Between the pod of a spraying drone and its screwed-on lid runs a narrow ledge that must be sealed against water jets. Datum: rotor axis, x outboard, seen in plan.

- The ledge's inner edge: back x = -44 to y = ±18, sloping to (-39, ±20); sides y = ±20; front arc R75.7 about (-34, 0); corners R2.5.
- The ledge is 1.8 mm wide, outward from that edge to an upright wall.
- Screw bosses, 8 mm across, are level with the ledge at (-39.5, ±16), (5.5, ±22.5) and (35, ±16.8). The four corner bosses are joined to the walls. Round the middle two the wall is cut back to a circle 11 mm across.
- Blind core holes, 2.7 mm across, open in the ledge and the joined corners at (-43.8, ±17.6), (-39, ±21.3) and (39.6, ±18.4).
- Round each screw the lid has a collar, 5.2 mm across and 1.2 mm high, which meets the boss and sets the gap.
- The lid comes off for repairs, and the seal should survive that.
- Air to 45 °C, with warm electronics inside. 6,000 a year.

The collars fix the gap at 1.2 mm, so thickness alone sets the squeeze. Silicone sheet of 1.5 mm is pressed by 0.3 mm, or 20%. That suits a soft flat seal, and silicone recovers when the lid is opened again.

The gasket is flat, so one stroke of a steel-rule die cuts the outline, the window and all six holes.

Its band is 1.5 mm wide on the 1.8 mm ledge. It stays 0.25 mm off the outer wall, which leaves the rubber somewhere to spread, and 0.05 mm back from the inner edge.

Round each screw the band grows to an eye 8 mm across, the size of the boss. The 5.4 mm holes clear the collars by 0.1 mm all round, so no rubber is trapped under them. At the four corners, webs fill the space between eye and band. They lie mostly on the joined bosses. The core holes there cut across nearly the whole width of the band, so the webs carry the seal round the holes' inner side and mustn't be trimmed away. They also stiffen the ring for handling.

CAD program (build123d, mm):

```python
"""Cover gasket."""

import math
from build123d import *

NOSE_X = 46
NOSE_R = 80
BAY_X = -44
BAY_HALF = 20
BAY_FRONT = 41.7
LEDGE_W = 1.8
COVER_SCREWS = [(x, s * y) for x, y in ((-39.5, 16), (5.5, 22.5), (35, 16.8)) for s in (1, -1)]
BOSS_R = 4
GASKET_T = 1.5
GASKET_HOLE_D = 5.4


def both_sides(half):
    """An outline, anticlockwise, from its half at +y, which is given with x rising."""
    return [(x, -y) for x, y in half] + list(half[::-1])


def bay_plan(grow, z):
    """The controller's bay from below."""
    with BuildSketch(Plane.XY.offset(z)) as plan:
        Polygon(*both_sides([(BAY_X - grow, BAY_HALF - 2 + grow * 2 / 3), (BAY_X + 5 - grow / 5, BAY_HALF + grow), (NOSE_X, BAY_HALF + grow)]), align=None)
        with Locations(Location((NOSE_X - NOSE_R, 0), 180)):
            Circle(NOSE_R - NOSE_X + BAY_FRONT + grow, mode=Mode.INTERSECT)
        fillet(plan.vertices(), 2.5 + grow)
    return plan.sketch


with BuildPart() as gasket:
    with BuildSketch():
        add(bay_plan(LEDGE_W - 0.25, 0))
        add(bay_plan(0.05, 0), mode=Mode.SUBTRACT)
        with Locations(*COVER_SCREWS):
            Circle(BOSS_R)
        with BuildSketch():
            with Locations(*[(x + math.copysign(BOSS_R, x) / 2, y + math.copysign(BOSS_R, y) / 2) for x, y in COVER_SCREWS if abs(y) < BAY_HALF]):
                RectangleRounded(3 * BOSS_R + 0.2, 3 * BOSS_R + 0.2, BOSS_R)
            add(bay_plan(LEDGE_W / 2, 0), mode=Mode.INTERSECT)
        with Locations(*COVER_SCREWS):
            Circle(GASKET_HOLE_D / 2, mode=Mode.SUBTRACT)
    extrude(amount=GASKET_T)

result = gasket.part
```
